Where a painting arm's wiring harness leaves the turret, paint mist must not follow it back in. This part fills the gap round the harness.

- The passage is a straight channel, 52 mm wide between cast walls and 52 mm deep from its floor to a flat steel cover, which is screwed on last.
- The harness is a round sleeve of 39 mm, midway between the walls, its centre 27.5 mm above the floor. It is tied down 15 mm away and does not slide. It is already in place, with its plugs on, when this part goes in.
- About 10 mm of the channel's length is free for the part.
- It must take up casting tolerances.
- Water-borne paint and cleaning water.
- 1,200 a year.

The seal must fill an uneven cast channel and press on a soft sleeve, so it is closed-cell foam, which does not soak up water. A steel-rule die cuts outline, hole and slit in one stroke.

A closed ring cannot be put round the tied harness. So the collar is slit from the hole to its floor edge, through the full 8 mm of foam there, and is opened to go round the sleeve. The squeeze between the walls then holds the slit shut.

The block is 55 mm wide in a 52 mm channel, a squeeze of 1.5 mm a side. It is 53.5 mm high where the cover sits at 52 mm, so closing the cover presses it down by 1.5 mm. The hole is 39 mm, the size of the sleeve, and the squeeze from outside closes it on the harness.

With the hole's centre 27.5 mm above the floor, 8 mm of foam remain below and beside it and 6.5 mm above. A thickness of 8 mm fits the free length and keeps the collar upright while the cover goes on. The corners are rounded 1.5 mm.

The part in CadQuery (millimetres):

```python
"""Mouth collar."""

import cadquery as cq

TURRET_HALF = 180
MOUTH_FLOOR = -128
MOUNT_H = 8
WRAP_R, COLLAR_T, MOUTH_COLLAR = 19.5, 8, 15  # foam collars shut snout and mouth round the harness, this far along from its ties

slit = 0.2  # the blade takes no foam away; drawn this wide to part the ring

width = 55
height = TURRET_HALF + MOUTH_FLOOR + 1.5
hole_z = MOUNT_H + WRAP_R

collar = (
    cq.Workplane("YZ", origin=(MOUTH_COLLAR, 0, 0))
    .center(0, height / 2)
    .rect(width, height)
    .extrude(COLLAR_T)
    .edges("|X")
    .fillet(1.5)
)

hole = (
    cq.Workplane("YZ", origin=(MOUTH_COLLAR - 1, 0, hole_z))
    .circle(WRAP_R)
    .extrude(COLLAR_T + 2)
)

# from the floor edge into the hole
cut = (
    cq.Workplane("YZ", origin=(MOUTH_COLLAR - 1, 0, 0))
    .center(0, (hole_z - 1) / 2)
    .rect(slit, hole_z + 1)
    .extrude(COLLAR_T + 2)
)

result = collar.cut(hole).cut(cut, clean=False)
```
